Pool water enters a model submarine's ballast pump through this fitting, at about 7 ml/s either way and down to 5 m. It screws from outside into an M8 x 1 hole through 18 mm of plastic cap, with a seat 10.5 mm across and 0.8 deep for an 8 x 1 O-ring. Taking the cap's outer face as zero, the cap's rim reaches 26 mm inward, and its wall stands only 4.7 mm from the fitting's axis between 18 and 26 mm. A silicone hose of 4 mm bore and 6 mm outside is pushed on inside and held by a pinched clip. Hair and grit over 1.5 mm must stay out. One per boat, 20 a year.

Hose tail, thread and strainer share one axis, so a single turned piece in free-cutting brass does all three jobs without joints that could leak.

A 13 mm head presses the O-ring into its seat. The stub is 18.2 mm long, 16.7 of it threaded, and uses the cap's full thickness. Behind it a plain 6.6 mm shank passes the narrow space beside the cap's wall. The hose tail begins only at 26 mm, where pincers can reach the clip. Its barb is 4.8 mm across on a 4.4 mm stem, so it stretches the 4 mm hose by a fifth.

The bore is 3.4 mm, 9.1 mm². At 7 ml/s the water moves at 0.8 m/s, a negligible loss. Outside, the closed end has three 1.5 mm cross holes drilled right through. Their six mouths add up to 10.6 mm², so the strainer doesn't throttle the bore.

The model, in OpenSCAD:

```openscad
// Inlet nipple.

$fn = 96;
eps = 0.01;

CAP_T = 8;
SPIGOT_L = 18;
PORT_THREAD = 8;
KNOB_D = 13;
KNOB_L = 3.5;
STUB_L = 18.2;
STUB_RELIEF_D = 6.6;
STUB_RELIEF = 1.5;
STRAINER_D = 8;
STRAINER_END = 9;
STRAINER_HOLE = 1.5;
STRAINER_Z = 5.1;
STRAINER_ANGLES = [0, 60, 120];
SHANK_END = -CAP_T - SPIGOT_L;  // the barb stands clear of the cap, where pincers reach its clip
BARB_END = SHANK_END - 9;
BARB_L = 3;
BARB_D = 4.8;
STEM_D = 4.4;
NIPPLE_BORE = 3.4;
HOSE_BORE = 4;

// A cylinder or a hole along Z.
module round_bar(d, start, end) {
    translate([0, 0, start])
        cylinder(d = d, h = end - start);
}

// The threaded stub and knurled head of a port fitting, from the stub's end upward; thread and knurl are not drawn.
NIPPLE_STUB = [
    [STUB_RELIEF_D / 2, -STUB_L],
    [PORT_THREAD / 2, -STUB_L + 0.7],
    [PORT_THREAD / 2, -STUB_RELIEF],
    [STUB_RELIEF_D / 2, -STUB_RELIEF],
    [STUB_RELIEF_D / 2, 0],
    [KNOB_D / 2, 0],
    [KNOB_D / 2, KNOB_L - 0.5],
    [KNOB_D / 2 - 0.5, KNOB_L]
];

BARB = [
    [HOSE_BORE / 2, BARB_END],
    [BARB_D / 2, BARB_END + BARB_L],
    [STEM_D / 2, BARB_END + BARB_L],
    [STEM_D / 2, SHANK_END],
    [STUB_RELIEF_D / 2, SHANK_END]
];

module nipple() {
    difference() {
        rotate_extrude()
            polygon(concat(
                [[0, BARB_END]],
                BARB,
                NIPPLE_STUB,
                [
                    [STRAINER_D / 2, KNOB_L],
                    [STRAINER_D / 2, STRAINER_END - 0.5],
                    [STRAINER_D / 2 - 0.5, STRAINER_END],
                    [0, STRAINER_END]
                ]
            ));
        round_bar(NIPPLE_BORE, BARB_END - eps, STRAINER_Z + 0.5);
        for (angle = STRAINER_ANGLES)
            translate([0, 0, STRAINER_Z])
                rotate([0, 90, angle])
                    cylinder(d = STRAINER_HOLE, h = 2 * STRAINER_D, center = true);
    }
}

nipple();
```
